- Takes one edge of a drone's plug-in flight controller, and must make sure that the board goes in one way only.
- The controller has two pin rows, 26 mm apart, with their middles in line. The row for this part has nine places at 2.54 mm pitch, with no pin in the third. The other row has eight pins and its own eight-way socket.
- Pins: 0.64 mm square, 3.4 mm long.
- It is soldered into a board 1.2 mm thick, with 1.0 mm holes.
- Height: at most 5 mm.
- Supply and radio signals only, well under 1 A.
- 2,000 a year.

A nine-way socket strip in PBT, bought from stock, with its third way plugged. It is 22.9 mm long and 4 mm high, which gives pockets 3.6 mm deep for the 3.4 mm pins. Its tails are 2.4 mm long and stand 1.2 mm out of the board for soldering.

The unequal rows alone aren't enough. Turned round and in line, the eight pins fall between the nine holes. But push the board along by half a pitch and they would enter eight of the nine, while the odd pin of the other row hangs past the end of its socket. The supply would then reach the wrong pins.

Any eight neighbouring ways out of nine include the third. With that one plugged, a pin always strikes plastic. The plug also stops a board that is the right way round but one place off.

CAD program (build123d, mm):

```python
"""Keyed socket."""

import math
from build123d import *

CONTACT_GRIP = 0.02  # by which a contact is smaller than its pin
PITCH = 2.54
PIN = 0.64
SOCKET_H = 4
PIN_OUT = 3.4
PIN_TAIL = 2.4
FC_PINS = {1: 9, -1: 8}  # ways of the controller's left row (supply and radio), which this socket takes, and its right row (throttles); while the rows are in line, neither mates with the other's socket
FC_KEY = 2  # in the left row this way is plugged and has no pin, so that the board goes in one way only
UP = (Align.CENTER, Align.CENTER, Align.MIN)
DOWN = (Align.CENTER, Align.CENTER, Align.MAX)


def row(count, x=0.0, y=0.0, heading=0.0, pitch=PITCH):
    """The pins of a straight connector, about its middle."""
    c, s = math.cos(math.radians(heading)), math.sin(math.radians(heading))
    return [(x + c * (k - (count - 1) / 2) * pitch, y + s * (k - (count - 1) / 2) * pitch) for k in range(count)]


count = FC_PINS[1]
key = FC_KEY

with BuildPart() as socket:
    Box(count * PITCH, PITCH, SOCKET_H, align=UP)
    with Locations(*row(count)):
        Box(PIN, PIN / 2, PIN_TAIL, align=DOWN)
    with Locations(*[(x, y, SOCKET_H) for k, (x, y) in enumerate(row(count)) if k != key]):
        Box(PIN - CONTACT_GRIP, PIN, PIN_OUT + 0.2, align=DOWN, mode=Mode.SUBTRACT)

result = socket.part
```
